We need the housing that carries a welding robot's forearm drive (J4) above its elbow axis (J3). J4 points forward, square to J3 and 200 mm above it. Measure from J3 and from the upright plane through J4.

- J3 reducer, 36 mm to the arm side of that plane: pilot 120 mm, sixteen M6 on 133, peak 412 N m.
- J3 motor, opposite, its face in the plane: pilot 70 mm, four M6 on 90.
- J4 reducer, seat 202 mm ahead of J3: pilot 96 mm, eight M4 on 105, peak 98 N m.
- Belt plate, 42 mm ahead of J3, closing the back: six M5, two 4 mm dowels 100 mm apart.
- Feeder bracket, same face: two M8 at height 95.
- J3 stop posts, level with the J3 reducer's seat: two M8, one 94 mm ahead of J3 and 39 above it, one 80 behind and 64 above.
- Lead connector on the arm side, 59 mm from the plane, and a cover plate opposite, at 75 mm: four M4 each, 64 by 48 mm, centred 98 mm ahead of J3 and 148 above it.
- J4 motor's cable gland, on top beside the eye bolt: M16, 18 mm across and 16 mm high.

Motor leads pass inside. The whole robot, 220 kg, is lifted here by an M12 eye bolt. Each kilogram costs the shoulder 5.8 N m, so keep it light. IP54; 500 a year.

Weight decides the material: A356 is little more than a third as heavy as iron. The hollow shape, with two crossing axes, is sand-cast, parted through the J4 axis and milled from five sides.

A barrel round J4 runs into a neck that ends in the J3 seat. The barrel's walls are about 8 mm, and its flattened sides 11 mm. The neck is hollow too, so leads pass down to the J3 motor and out through a threaded gland hole.

Sixteen M6 screws at about 9 kN hold 16 × 9 × 0.15 × 66.5 = 1,440 N m by friction, against 412. Their threads are 16 mm deep, because aluminium needs the length. The eye bolt has a cast pad on top with 22 mm of M12 thread: 2,160 N over some 760 mm² is 3 MPa. The eye bolt's hole lies 17 mm to the arm side of the plane, 35 mm from the J4 motor's gland: its ring is 54 mm wide, and 3 mm nearer it would foul the gland by 1.3 mm before the bolt was down on its collar. Here it clears the gland by 1.5 mm. The gland's hole goes 35 mm deep, because the barrel's curved roof lies up to 34.1 mm down; at 32 mm, a sharp lip up to 2 mm thick would stay where the leads enter it. The back is open for the drive and closed by the belt plate on a milled face, which the feeder bracket shares.

The model, in CadQuery:

```python
"""Elbow housing."""

import cadquery as cq
from math import acos, asin, atan2, cos, degrees, hypot, pi, radians, sin, tan


def ring(circle, count, first=0, centre=(0, 0)):
    turns = [radians(first + 360 * k / count) for k in range(count)]
    return [(centre[0] + circle / 2 * cos(t), centre[1] + circle / 2 * sin(t)) for t in turns]


def grid(us, vs):
    return [(u, v) for u in us for v in vs]


def rounded(u0, u1, v0, v1, r):
    return [(u0 + r, v0 + r, r), (u1 - r, v0 + r, r), (u1 - r, v1 - r, r), (u0 + r, v1 - r, r)]


def swung(spots, angle, centre=(0, 0)):
    """Spots or circles, turned about their origin and moved to the centre."""
    c, s = cos(radians(angle)), sin(radians(angle))
    return [(centre[0] + u * c - v * s, centre[1] + u * s + v * c, *more) for u, v, *more in spots]


def point(way, level, u=0, v=0):
    return {"X": (level, u, v), "Y": (u, level, v), "Z": (u, v, level)}[way[-1]]


def seat(way, level, spot=(0, 0)):
    return cq.Plane(point(way, level, *spot), point(way, 0, 1, 0), point(way, -1 if way[0] == "-" else 1))


FIT = True
LEAD_IN = 0.5
H7 = 0.02  # mid-tolerance of a reducer's seat, and of the h7 spigot of a reducer or motor
STOCK = 3  # on most cast faces that are machined
DRAFT = 1.2
DRILL_POINT = 140
PITCH = {3: 0.5, 4: 0.7, 5: 0.8, 6: 1, 8: 1.25, 10: 1.5, 12: 1.75, 16: 1.5, 20: 1.5}  # M16 and M20 are gland threads, EN 60423
GAUGE = 5  # the key or pin that enters both links of a joint at its zero
OFFSET = 200  # J3 to J4
J4_AXIS = (0, OFFSET)
J3_RANGE = (-75, 125)
OVERRUN = 3  # from the end of a range to its padded stop
J3_MOTOR_PILOT, J3_MOTOR_CIRCLE = 70, 90  # 80 flange, 750 W
J3_UNIT_PILOT_D, J3_UNIT_PILOT, J3_UNIT_CIRCLE, J3_UNIT_MOTOR_BACK = 120, 18, 133, 36  # RV-20E gearing in a short case, built to order
CASE_SCREWS = 16
CASE_X = -36
O_GAP = 2.4
STOP_PAD = (24, 28, 10)
J3_DOG_R, J3_DOG_ANGLE, J3_DOG_HALF = 102, 253, 10
J3_ZERO = (-79.5, -4)  # from J3
BARREL_D, BARREL_FRONT, ELBOW_BACK = 140, -218, -42
ELBOW_SIDES, NECK_X, ELBOW_RING = (-58, 62), 26, 78.5
NECK = [(0, 0, ELBOW_RING), (-30, 88, -8), (-50, 170, 12), (-152, 170, 12), (-130, 72, 34)]
J4_SEAT_Y = -202
J4_FLANGE_D = 114
J4_PILOT_D = 96
J4_CIRCLE = 105
PORT = (-98, 148)

# Flats: way, level, span, metal above the level
ELBOW_FRONT = ("-Y", BARREL_FRONT, (-72, 72, OFFSET - 72, OFFSET + 72))
ELBOW_REAR = ("+Y", ELBOW_BACK, (-66, 68, 83, 284), 7)
ELBOW_GATE = ("+Y", ELBOW_RING - 2, (-40, 30, -24, 22), 24)
ELBOW_PADS = [(way, level, (PORT[0] - 42, PORT[0] + 42, PORT[1] - 34, PORT[1] + 34)) for way, level in (("-X", ELBOW_SIDES[0] - 1), ("+X", ELBOW_SIDES[1] + 13))]

# Bores: way, level, spot, steps, metal above the level
J3_CASE_SEAT = ("-X", CASE_X, (0, 0), [(152, 0), (J3_UNIT_PILOT_D + H7, J3_UNIT_PILOT + O_GAP, FIT)])
J3_MOTOR_X = CASE_X + J3_UNIT_MOTOR_BACK
J3_MOTOR_SEAT = ("+X", J3_MOTOR_X, (0, 0), [(116, 0), (J3_MOTOR_PILOT, 4, FIT), (45, 12, FIT), (38, 20)], 28)
J4_CASE_SEAT = ("-Y", J4_SEAT_Y, J4_AXIS, [(J4_FLANGE_D + 4, 0), (J4_PILOT_D, 20, FIT)], 17)

# Holes: way, level, spots, diameter, depth, kind, blind, head
J3_CASE_TAPS = ("-X", CASE_X, ring(J3_UNIT_CIRCLE, CASE_SCREWS), 6, 16, "tap", True)
J3_MOTOR_TAPS = ("+X", J3_MOTOR_X, ring(J3_MOTOR_CIRCLE, 4, 45), 6, 10, "tap", True)
J3_DRAIN = ("+X", J3_MOTOR_X, [(0, -48)], 8, 16, "tap")
J4_CASE_TAPS = ("-Y", J4_SEAT_Y, ring(J4_CIRCLE, 8, 22.5, J4_AXIS), 4, 10, "tap", True)
PORT_SCREWS = grid((-32, 32), (-24, 24))
PORT_TAPS = [(way, level, [(PORT[0] + u, PORT[1] + v) for u, v in PORT_SCREWS], 4, 8, "tap", True) for way, level, _ in ELBOW_PADS]
REAR_TAPS = ("+Y", ELBOW_BACK, [*grid((-50, 50), (162, 205)), (-36, 255), (26, 260)], 5, 12, "tap", True)
BRACKET_TAPS = ("+Y", ELBOW_BACK, grid((-20, 12), (95,)), 8, 17, "tap", True)
NECK_GLAND = ("+X", NECK_X, [(-100, 40)], 16, 13, "tap")
TOP_GLAND = ("+Z", 297, [(18, -121)], 16, 35, "tap", False, (24, 2))  # right through the curved roof, so that no lip stays
HOIST_TAP = ("+Z", 297, [(-17, -121)], 12, 22, "tap", True, (30, 2))  # for an eye bolt DIN 580, above the centre of gravity of the folded arm; its ring clears the gland
STOP_POST_D = 22
J3_POST_TURN = OVERRUN + degrees(asin((J3_DOG_HALF + STOP_PAD[2] + STOP_POST_D / 2) / J3_DOG_R))
J3_POSTS = [swung([(J3_DOG_R, 0)], J3_DOG_ANGLE + end + side * J3_POST_TURN)[0] for end, side in zip(J3_RANGE, (-1, 1))]
J3_POST_DEPTH = 19
J3_POST_TAPS = [("-X", CASE_X, [spot], 8, J3_POST_DEPTH, "tap", blind, (25, 3)) for spot, blind in zip(J3_POSTS, (False, True))]
J3_ZERO_HOLE = ("-X", CASE_X + 1, [J3_ZERO], GAUGE, 10, "ream", True)
J4_NOTCH = (-BARREL_D / 2, 3)  # level, depth
ELBOW_NOTCH = [(*end, GAUGE / 2) for end in grid((BARREL_FRONT - 7, BARREL_FRONT + 4), (OFFSET,))]
REAR_DOWEL_SPAN, REAR_DOWEL_MIDDLE = 100, (0, 183)
REAR_DOWELS = ("+Y", ELBOW_BACK, ring(REAR_DOWEL_SPAN, 2, 180, REAR_DOWEL_MIDDLE), 4, 5, "ream", True)


def corners(circles, inset=0):
    """The arcs of an outline, each as start, middle and end."""
    circles = [(u, v, r - inset) for u, v, r in circles]
    normals = [atan2(b[1] - a[1], b[0] - a[0]) - acos((a[2] - b[2]) / hypot(b[0] - a[0], b[1] - a[1])) for a, b in zip(circles, circles[1:] + circles[:1])]
    arcs = []
    for (u, v, r), come, go in zip(circles, normals[-1:] + normals[:-1], normals):
        turn = (go - come) % (2 * pi) - (2 * pi if r < 0 else 0)
        arcs.append([(u + r * cos(come + turn * f), v + r * sin(come + turn * f)) for f in (0, 0.5, 1)])
    return arcs


def outline(way, level, circles, inset=0):
    arcs = corners(circles, inset)
    path = cq.Workplane({"X": "YZ", "Y": "XZ", "Z": "XY"}[way], origin=point(way, level)).moveTo(*arcs[0][0])
    for (_, middle, end), after in zip(arcs, arcs[1:] + arcs[:1]):
        path = path.threePointArc(middle, end).lineTo(*after[0])
    return path.close()


def prism(way, circles, start, end):
    # the XZ workplane faces -Y
    return outline(way, start, circles).extrude(start - end if way == "Y" else end - start)


def tapered(way, circles, levels, edges=(0, 0)):
    """A loft through an outline at each (level, inset), with a radius on its lowest and highest edge."""
    wires = [outline(way, level, circles, inset).val() for level, inset in levels]
    body = cq.Workplane(obj=cq.Solid.makeLoft(wires, True))
    for side, radius in zip("<>", edges):
        if radius:
            body = body.faces(side + way).edges().fillet(radius)
    return body


def drafted(way, circles, start, end, edges=(0, 0)):
    """A cast body with draft both ways from level 0, or from its start if it lies on one side."""
    parting = 0 if start * end < 0 else start
    return tapered(way, circles, [(level, abs(level - parting) * tan(radians(DRAFT))) for level in dict.fromkeys((start, parting, end))], edges)


def turned(profile, on=cq.Plane.XY()):
    """A body of revolution about the plane's normal; a third number rounds that corner."""
    section = cq.Sketch().polygon([(p[0] / 2, p[1]) for p in [*profile, profile[0]]])
    for d, z, radius in (p for p in profile if len(p) == 3):
        section = section.vertices(cq.selectors.NearestToPointSelector((d / 2, z, 0))).fillet(radius).reset()
    return cq.Workplane(cq.Plane(on.origin, on.xDir, -on.yDir)).placeSketch(section).revolve(360, (0, 0), (0, 1))


def blend(body, feature, radius):
    """Adds a feature and rounds the seam that it makes."""
    old = cq.Compound.makeCompound([*body.edges().vals(), *feature.edges().vals()])

    def is_seam(edge):
        return cq.Vertex.makeVertex(*edge.positionAt(0.5).toTuple()).distance(old) > 0.01

    return body.union(feature).edges().filter(is_seam).fillet(radius)


def drill_depth(d, depth, kind):
    """How deep the drill's full diameter goes in a blind hole."""
    return depth + {"tap": 2 * PITCH.get(d, 0), "ream": 1, "clear": 0}[kind]


def drill_size(d, kind):
    return round(d - {"tap": PITCH.get(d, 0), "ream": 0.2, "clear": 0}[kind] + 0.01, 1)


def flat(way, level, span, above=4):
    """The metal to mill off above a level."""
    u0, u1, v0, v1 = span
    return cq.Workplane(seat(way, level, ((u0 + u1) / 2, (v0 + v1) / 2))).rect(u1 - u0, v1 - v0).extrude(above)


def bore(way, level, spot, steps, above=4):
    """A stepped bore; each step has a diameter, a depth, and FIT on a seat with a lead-in."""
    profile, top = [(0, above + 0.1)], above + 0.1
    for d, depth, *fit in steps:
        mouth = min(top, 0)
        profile += [(d + 2 * LEAD_IN, top), (d + 2 * LEAD_IN, mouth), (d, mouth - LEAD_IN)] if fit else [(d, top)]
        top = -depth
        profile.append((d, top))
    return turned([*dict.fromkeys(profile), (0, top)], seat(way, level, spot))


def holes(way, level, spots, d, depth, kind="clear", blind=False, head=()):
    """A hole pattern; the kind is clear, tap or ream, and the head a counterbore's diameter and height above the level."""
    mouth = [(0, head[1]), (head[0], head[1]), (head[0], 0), (d, 0)] if head else [(0, 0.3), (d, 0.3)]
    core, deep = drill_size(d, kind), drill_depth(d, depth, kind)
    end = [(d, -depth), (core, -depth), (core, -deep), (0, -deep - core / 2 / tan(radians(DRILL_POINT / 2)))] if blind else [(d, -depth - 0.3), (0, -depth - 0.3)]
    hole = turned(list(dict.fromkeys(mouth + end))).val()
    return cq.Compound.makeCompound([hole.moved(cq.Location(seat(way, level, spot))) for spot in spots])


def elbow_skin():
    along, back = seat("+Y", 0, J4_AXIS), ELBOW_BACK + 5
    body = (
        turned([(0, -190), (BARREL_D - 4, -190), (BARREL_D + 18, -100, 200), (BARREL_D + 16, back + 2), (0, back + 2)], along)
        .union(drafted("X", rounded(-152, back + 12, 110, OFFSET, 12), ELBOW_SIDES[0] - 6, ELBOW_SIDES[1] + 6))
        .intersect(drafted("X", rounded(-200, back, 90, 300, 5), *ELBOW_SIDES))
    )
    skin = drafted("X", NECK, CASE_X + 1, NECK_X, (3, 8)).union(body)
    collar = turned([(0, BARREL_FRONT - STOCK), (BARREL_D, BARREL_FRONT - STOCK), (BARREL_D, -186, 6), (110, -172), (0, -172)], along)
    skin = blend(skin, collar, 6)
    skin = skin.union(turned([(0, -2), (149, -2), (147, STOCK), (0, STOCK)], seat("-X", CASE_X)))
    for (_, level, span), side, out in zip(ELBOW_PADS, ELBOW_SIDES, (-1, 1)):
        skin = skin.union(tapered("X", rounded(*span, 8), [(side - 2 * out, 1), (level + STOCK * out, 2)]))
    roof_pad = drafted("X", [(-150, 262, 4), (-92, 262, 4), (-108, 290, 8), (-134, 290, 8)], -34, 34, (3, 3))  # pad for the eye bolt and the J4 motor's gland
    skin = blend(skin, roof_pad, 6)
    skin = skin.union(drafted("X", [(62, 22, 8), (*J3_POSTS[1], 15), (30, 58, 8)], CASE_X + 1, 6, (0, 3)))  # carries the rear stop post
    for spot in J3_POSTS:
        skin = skin.union(turned([(0, -2), (24, -2), (23, 2), (0, 2)], seat("-X", CASE_X, spot)))
    return (
        skin
        .cut(turned([(0, J3_MOTOR_X + STOCK), (108, J3_MOTOR_X + STOCK), (111, NECK_X + 1), (0, NECK_X + 1)], seat("+X", 0)))
        .cut(turned([(0, -17), (112, -17), (114, STOCK + 1), (0, STOCK + 1)], seat("-X", CASE_X)))
    )


def elbow_rooms():
    along = seat("+Y", 0, J4_AXIS)
    return (
        turned([(0, -184), (104, -184, 4), (126, -160), (142, -100, 100), (140, -60, 5), (0, -60)], along)
        .union(prism("X", rounded(-143, -61, 120, OFFSET, 6), -60, 60))
        .intersect(prism("X", rounded(-200, 0, 90, 300, 5), ELBOW_SIDES[0] + 11, ELBOW_SIDES[1] - 11))
        .union(tapered("X", [(-132, 68, 22), (-92, 28, 8), (-76, 70, 8), (-76, 150, 8), (-146, 150, 8)], [(-26, 0), (18, 0)], (5, 5)))
        .cut(turned([(0, 0), (28, 0), (22, J3_POST_DEPTH), (0, J3_POST_DEPTH)], seat("+X", CASE_X, J3_POSTS[0])))
        .union(cq.Workplane(along).workplane(offset=BARREL_FRONT - 10).circle(84 / 2).extrude(-150 - (BARREL_FRONT - 10)))
        .union(prism("Y", [(-34, 138, 8), (34, 138, 8), (0, 205, 41)], -80, ELBOW_BACK + 12))
        .union(tapered("X", rounded(PORT[0] - 27, PORT[0] + 27, PORT[1] - 20, PORT[1] + 20, 12), [(-80, 2), (0, 0), (96, 2)]))
    )


elbow = elbow_skin().cut(elbow_rooms())
for face in (ELBOW_FRONT, ELBOW_REAR, ELBOW_GATE, *ELBOW_PADS):
    elbow = elbow.cut(flat(*face))
for stepped in (J3_CASE_SEAT, J3_MOTOR_SEAT, J4_CASE_SEAT):
    elbow = elbow.cut(bore(*stepped))
for pattern in (
    J3_CASE_TAPS, J3_MOTOR_TAPS, J3_DRAIN, J4_CASE_TAPS, *PORT_TAPS, REAR_TAPS, BRACKET_TAPS, NECK_GLAND, TOP_GLAND,
    HOIST_TAP, *J3_POST_TAPS, J3_ZERO_HOLE, REAR_DOWELS,
):
    elbow = elbow.cut(holes(*pattern))
elbow = elbow.cut(prism("X", ELBOW_NOTCH, J4_NOTCH[0], J4_NOTCH[0] + J4_NOTCH[1]))

result = elbow
```
